Pin for a motor's power socket. Datum: front of the pocket that traps it, z toward the plug.
- Pocket: 3.9 mm across and 1.2 mm long. The hole ahead of it is 2.1 mm, the hole behind it 2.7 mm, ending at z = -10.5 for the phases and z = -3 for earth.
- Plug: takes 2 mm pins. The socket's mouth is at z = 16 for the three phase pins and z = 15 for the earth pin. No pin may reach the mouth, and earth must connect first.
- Lead: 0.75 mm² stranded copper, joined by hand outside the socket before the pin goes in.
- Current: 2.7 A steady, 12 A peak.
- Needed: 40,000 a year, four to a motor.

The pocket for the earth pin already stands 1 mm further forward, so one pin can serve all four places. Its front is 14.5 mm long and ends 1.5 mm inside the mouth for the phases and 0.5 mm for earth.

At 40,000 a year, turning from free-cutting brass rod is quick. Gold plating keeps the contact resistance low. Current isn't critical: 12 A over 3.14 mm² is 3.8 A/mm².

A collar 3.5 mm across and 1.2 mm thick fills the pocket's length, so plugging and unplugging load the collar and not the wire. The tip is rounded by 0.8 mm to find its socket. Behind the collar a 2.6 mm body runs to z = -8, which on the phase pins is inside the shroud. It is bored 1.3 mm and 5 deep as a crimp cup, with a 0.65 mm wall. Free-cutting brass isn't the best metal to crimp, so that joint has to be tested.

The model, in FreeCAD:

```python
"""Contact pin."""

import FreeCAD as App
import Part
from FreeCAD import Vector

INSERT_DEPTH = 12
INSERT_FLOOR = 2
NEST_L = 2
PIN_D = 2
PIN_NOSE = 0.8
PIN_TIP = 1.5
PIN_COLLAR_D, PIN_COLLAR_L, PIN_BODY_D, PIN_END, CRIMP_BORE, CRIMP_L = 3.5, 1.2, 2.6, -8, 1.3, 5


def half_section(*points):
    """Radii and heights, to be revolved about Z."""
    corners = [Vector(x, 0, z) for x, z in points]
    return Part.Face(Part.makePolygon(corners + corners[:1]))


PIN_L = NEST_L + INSERT_FLOOR + INSERT_DEPTH - PIN_TIP


def make_contact_pin():
    """Its collar is shut in the socket's pocket, with its front at z = 0"""
    r, collar, body, bore = PIN_D / 2, PIN_COLLAR_D / 2, PIN_BODY_D / 2, CRIMP_BORE / 2
    section = half_section(
        (0, PIN_L), (r, PIN_L), (r, 0), (collar, 0), (collar, -PIN_COLLAR_L), (body, -PIN_COLLAR_L),
        (body, PIN_END + 0.2), (body - 0.2, PIN_END),
        (bore, PIN_END), (bore, PIN_END + CRIMP_L), (0, PIN_END + CRIMP_L + 0.6 * bore),  # crimp cup for 0.75 mm2
    )
    pin = section.revolve(Vector(0, 0, 0), Vector(0, 0, 1), 360)
    nose = [e for e in pin.Edges if e.BoundBox.ZMin > PIN_L - 0.01]
    return pin.makeFillet(PIN_NOSE, nose)


result = make_contact_pin()
Part.show(result)
```
